- The moving seal of a 5 mL glass syringe, and the only part of the plunger that liquid may touch.
- Glass bore 14.57 mm; stroke 30 mm at up to 23.8 mm/s.
- It sits on a steel head. Heights are from the head's disc, which is 14.2 mm across: a neck of 11.6 mm up to 1.5, then a spigot of 12.55 up to 6.
- An O-ring, 10 × 1.5 mm, lies in the spigot at 4.4, on a groove floor 10.1 mm across.
- Pressure: 0.68 MPa in use, 1.15 MPa at a stall. Filling pulls it off the head with up to 35 N.
- Liquids: buffers, dilute acids and alkalis, bleach, alcohols, at 15 to 40 °C.
- 1,500 a year, plus spares.

PTFE bears all these liquids and slides on glass, but it creeps and would soon lose its grip. So the tip is a thin cup, and the O-ring behind its wall does the pressing. The 12.6 mm bore squeezes the ring by 0.25 mm, or 17 %.

Over the ring stands a sealing land 1.4 mm wide and 14.65 mm across, 0.08 over the glass. The wall just below it is 0.75 mm thick, so it follows the ring. A lower land of 14.54 mm only guides.

The floor is 2 mm thick and rests on the spigot's end, so pressure doesn't load the wall.

An inward rim, 11.6 mm across at its narrowest and 1.5 high, grips the neck. It bears filling's 35 N on 18 mm², or 1.9 MPa. The cup is turned with this rim wide, so that its rounded 20° lead-in passes the O-ring, and the rim is then swaged in hot.

The model, in CadQuery:

```python
"""Plunger tip. A thin cup. An O-ring behind the upper land keeps it tight, with about 18 N of drag; the lower land only guides.
The mouth's lead-in takes the ring while the rim is still wide, and is then swaged in with it."""

import math
import cadquery as cq

LEAD_IN = 0.4  # height of the slope above the sealing land, and of the chamfer at the closed end
BORE = 14.57
TIP_D, TIP_L, TIP_WAIST_D, TIP_LIP = 14.54, 8, 14.1, 2
LAND_D, LAND_Z, LAND_W, TIP_NOSE_D = BORE + 0.08, 4.4, 1.4, 14.4
TIP_BORE, TIP_BORE_L, CATCH_D, CATCH_L = 12.6, 6, 11.6, 1.5
TIP_LEAD_L, TIP_LEAD_ANGLE, TIP_LEAD_R = 1.3, 20, 0.3  # lead-in for that O-ring with rounded edges, to ISO 3601-2
TIP_LEAD = TIP_LEAD_L * math.tan(math.radians(TIP_LEAD_ANGLE))
SIDES = (-1, 1)


def half_section(outside, inside):
    """Half the section of a turned piece, from its (diameter, z) outside and inside, both rising."""
    return cq.Workplane("XZ").polyline([(d / 2, z) for d, z in [*outside, *inside[::-1]]]).close()


LAND_FROM, LAND_TO = (LAND_Z + s * LAND_W / 2 for s in SIDES)
TIP_OUTSIDE = [(TIP_D, 0), (TIP_D, TIP_LIP), (TIP_WAIST_D, TIP_LIP), (TIP_WAIST_D, LAND_FROM), (LAND_D, LAND_FROM), (LAND_D, LAND_TO),
               (TIP_NOSE_D, LAND_TO + LEAD_IN), (TIP_NOSE_D, TIP_L - LEAD_IN), (TIP_NOSE_D - 2 * LEAD_IN, TIP_L)]
TIP_INSIDE = [(CATCH_D + 2 * TIP_LEAD, 0), (CATCH_D, TIP_LEAD_L), (CATCH_D, CATCH_L), (TIP_BORE, CATCH_L), (TIP_BORE, TIP_BORE_L), (0, TIP_BORE_L), (0, TIP_L)]

tip = half_section(TIP_OUTSIDE, TIP_INSIDE).revolve(360, (0, 0, 0), (0, 1, 0))
tip = tip.faces("%CONE").faces("<Z").edges("%CIRCLE").fillet(TIP_LEAD_R)

result = tip
```
